In a hand-operated switch, a toggle pushes a pawl through this part and later pulls it back. Each has a 1.7 mm bore; the bores are parallel, 22.2 mm apart, and open at the same level: the toggle's is blind and 6 deep, the pawl's goes through 2 mm of plate and nothing may stand out below it. A cover lies 2.5 above the mouths of the bores. The push is about 19 N, and both ends swivel at every operation. The switch is never greased, and 2,000,000 are built a year.

Two bores that open the same way ask for a staple: one piece of wire with both ends bent down, dropped in from above and kept there by the cover. Stainless wire needs no plating that could wear off in the bores.

Wire of 1.6 leaves 0.1 of running play. The cross-bar's centre lies 1.6 above the bores, so its top is 0.1 under the cover. The bends have the same 1.6 mean radius, so each leg is straight from the mouth of its bore down.

One leg goes 4.9 into the toggle, clear of the bottom; the other ends flush with the pawl's underside. The push acts about 2.6 below the bar at the pawl: 19 × 2.6 = 49 N mm, or about 120 MPa in 1.6 wire, which even soft 304 carries.

CAD program (CadQuery, mm):

```python
"""Link. The origin is at the centre of the cross-bar, on the axis of the toggle's bore and 1.6 above its mouth."""

import math

import cadquery as cq


def polar(radius, angle):
    a = math.radians(angle)
    return cq.Vector(radius * math.cos(a), radius * math.sin(a))


TOGGLE = cq.Vector(-60, -12.5)
PIVOT = cq.Vector(-43.5, 11.5)
CRANK = polar(4.7, 149)
PAWL = cq.Vector(-9.3, 0)
PAWL_EYE = polar(3.5, -69)
LATCH_Z = (12, 14)
LINK_D = 1.6
LINK_Z = 15.6
LINK_BEND = 1.6
LINK = PIVOT + PAWL + PAWL_EYE - TOGGLE - CRANK

path = (
    cq.Workplane("XZ")
    .moveTo(0, -6.5)
    .lineTo(0, -LINK_BEND)
    .tangentArcPoint((LINK_BEND, 0), relative=False)
    .lineTo(LINK.Length - LINK_BEND, 0)
    .tangentArcPoint((LINK.Length, -LINK_BEND), relative=False)
    .lineTo(LINK.Length, LATCH_Z[0] - LINK_Z)
)
diameter = LINK_D

result = cq.Workplane("XY", origin=(0, 0, -6.5)).circle(diameter / 2).sweep(path)
```
